Please design the foot of a small servo-driven camera head. It bolts to a chassis plate and holds the servo horn on which the head turns.

Datum: pan axis, underside at z = 0. The chassis has M2 holes on 27 mm (x) by 31.5 mm (y), centred at y = 3.7.

The cross-shaped nylon horn, hub 7 mm across, seats at z = 3. Its arms are 4 mm wide and 1.5 mm thick, and reach 10 mm along x and 8.6 mm along y. They have 1.1 mm holes at x = ±8.2 and y = ±7. The horn's centre screw, with a 3.8 mm head, is driven from below once the head is on.

Above the horn, the servo's collar turns within 8.8 mm of the axis down to z = 7.8, and its case turns at z = 11.8.

The horn brings 0.15 N m of torque and 0.03 N m of overturning moment. Use is indoors. We need 100,000 a year.

The torque has to pass from a small horn into four M2 screws. I mould the foot in PA6 with a straight pull, as a 37 x 33 x 3 mm plate.

Ribs 1.5 mm high form a cross channel 4.3 mm wide, which locates the horn. Four 1.5 mm tapping screws come up through 1.7 mm holes into its arms. At about 7.6 mm from the axis each carries 0.15/(4 x 0.0076) = 5 N. The underside is hollowed by 1.4 mm, so the screw heads stay above the chassis. Bosses at the corners keep full height round the mounting holes, whose recesses take 4 mm pan heads.

The hollow leaves a 1.6 mm floor. A ring 23.8 mm across stiffens it and clears both the horn and the collar. It ends at z = 10.5, 1.3 mm under the turning case. A 5.7 mm middle hole admits the centre screw and its driver.

CAD program (CadQuery, mm):

```python
"""Base."""

from math import radians, tan
import cadquery as cq

DRAFT = 1  # degrees, on the mouldings' deep walls
LEAN = tan(radians(DRAFT))
LEAD_IN, ROOT_R = 0.3, 0.4  # radius of the ring's and ribs' top edges, radius of inside corners
HORN_FIRST = 4.2
HORN_PITCH = 2
SHORT_FIRST = 5
BASE_L, BASE_W, BASE_T, BASE_R, BASE_EDGE = 37, 33, 3, 2.5, 0.5
BASE_OFFSET = 3.7  # the plate's middle from the axis, along its long side
MOUNT_PITCH, MOUNT_HOLE = (27, 31.5), 2.4  # for M2
MOUNT_RECESS_D, MOUNT_RECESS = 4.2, 1.2  # for a pan head 4 across
HOLLOW, HOLLOW_RIM, HOLLOW_BOSS_R, HOLLOW_R = 1.4, 1.5, 3.2, 0.6  # underside, with room for the screw heads
RING_D, RING_WALL, RING_TOP = 23.8, 1.1, 10.5
SEAT_W, SEAT_R, SEAT_RIB, SEAT_H, SEAT_ROOT_R = 4.3, 3, 0.9, 1.5, 0.25
ACCESS_D, SMALL_CLEAR = 5.7, 1.7
EJECTOR_D, EJECTOR_AT, MARK_DEPTH = 4, 8, 0.15
SEAT_X, SEAT_Y = HORN_FIRST + 2 * HORN_PITCH, SHORT_FIRST + HORN_PITCH
SEAT_HOLES = [(SEAT_X, 0), (0, SEAT_Y), (-SEAT_X, 0), (0, -SEAT_Y)]

floor = cq.Workplane("XY", origin=(0, 0, BASE_T))
plate_middle = cq.Workplane("XY", origin=(0, BASE_OFFSET, 0))


def cross_channel(width, r):
    return (
        floor.rect(BASE_W, width).extrude(SEAT_H)
        .union(cq.Workplane("XY", origin=(0, 0, BASE_T)).rect(width, BASE_W).extrude(SEAT_H))
        .edges("|Z")
        .edges(cq.selectors.BoxSelector((-width, -width, 0), (width, width, RING_TOP)))
        .fillet(r)
    )


def base_hollow():
    bosses = (
        cq.Workplane("XY", origin=(0, BASE_OFFSET, 0))
        .rarray(*MOUNT_PITCH, 2, 2)
        .circle(HOLLOW_BOSS_R)
        .extrude(HOLLOW)
    )
    return (
        cq.Workplane("XY", origin=(0, BASE_OFFSET, 0))
        .rect(BASE_W - 2 * HOLLOW_RIM, BASE_L - 2 * HOLLOW_RIM)
        .extrude(HOLLOW)
        .cut(bosses)
        .edges("|Z").fillet(HOLLOW_R)
        .faces(">Z").edges().fillet(ROOT_R)
    )


def seat_ribs():
    """Four angled ribs, between which the cross horn lies."""
    ribs = (
        cross_channel(SEAT_W + 2 * SEAT_RIB, SEAT_R - SEAT_RIB)
        .cut(cross_channel(SEAT_W, SEAT_R))
        .faces(">Z").edges().fillet(LEAD_IN)
    )
    # the floor that they blend into
    ribs = ribs.union(cq.Workplane("XY", origin=(0, 0, BASE_T)).circle(BASE_W).extrude(-ROOT_R))
    ribs = (
        ribs.edges()
        .filter(lambda e: abs(e.Center().z - BASE_T) < 1e-4 and not e.IsClosed() and e.Length() > 2 * SEAT_RIB)
        .fillet(SEAT_ROOT_R)
    )
    return ribs.intersect(cq.Workplane("XY").circle((RING_D - RING_WALL) / 2).extrude(RING_TOP))


base = (
    plate_middle
    .placeSketch(cq.Sketch().rect(BASE_W, BASE_L).vertices().fillet(BASE_R))
    .extrude(BASE_T, taper=DRAFT)
    .faces(">Z").edges().fillet(BASE_EDGE)
    .cut(base_hollow())
)

# ring
inner, outer, lean = RING_D / 2 - RING_WALL, RING_D / 2, (RING_TOP - BASE_T) * LEAN
ring = (
    cq.Workplane("XZ")
    .polyline([(inner, BASE_T), (outer, BASE_T), (outer - lean, RING_TOP), (inner + lean, RING_TOP)])
    .close()
    .revolve(360, (0, 0, 0), (0, 1, 0))
)
base = (
    base.union(ring)
    .edges().filter(lambda e: e.IsClosed() and abs(e.Center().z - BASE_T) < 1e-4).fillet(ROOT_R)
    .faces(">Z").edges().fillet(LEAD_IN)
    .union(seat_ribs())
)

top = cq.Workplane("XY", origin=(0, 0, BASE_T))
base = base.copyWorkplane(top).pushPoints([(0, 0)]).hole(ACCESS_D)
base = base.copyWorkplane(top).pushPoints(SEAT_HOLES).hole(SMALL_CLEAR)
base = base.copyWorkplane(top).polarArray(EJECTOR_AT, 45, 360, 4).circle(EJECTOR_D / 2).cutBlind(-MARK_DEPTH)
base = (
    base.copyWorkplane(cq.Workplane("XY", origin=(0, BASE_OFFSET, BASE_T)))
    .rarray(*MOUNT_PITCH, 2, 2)
    .cboreHole(MOUNT_HOLE, MOUNT_RECESS_D, MOUNT_RECESS)
)

result = base
```
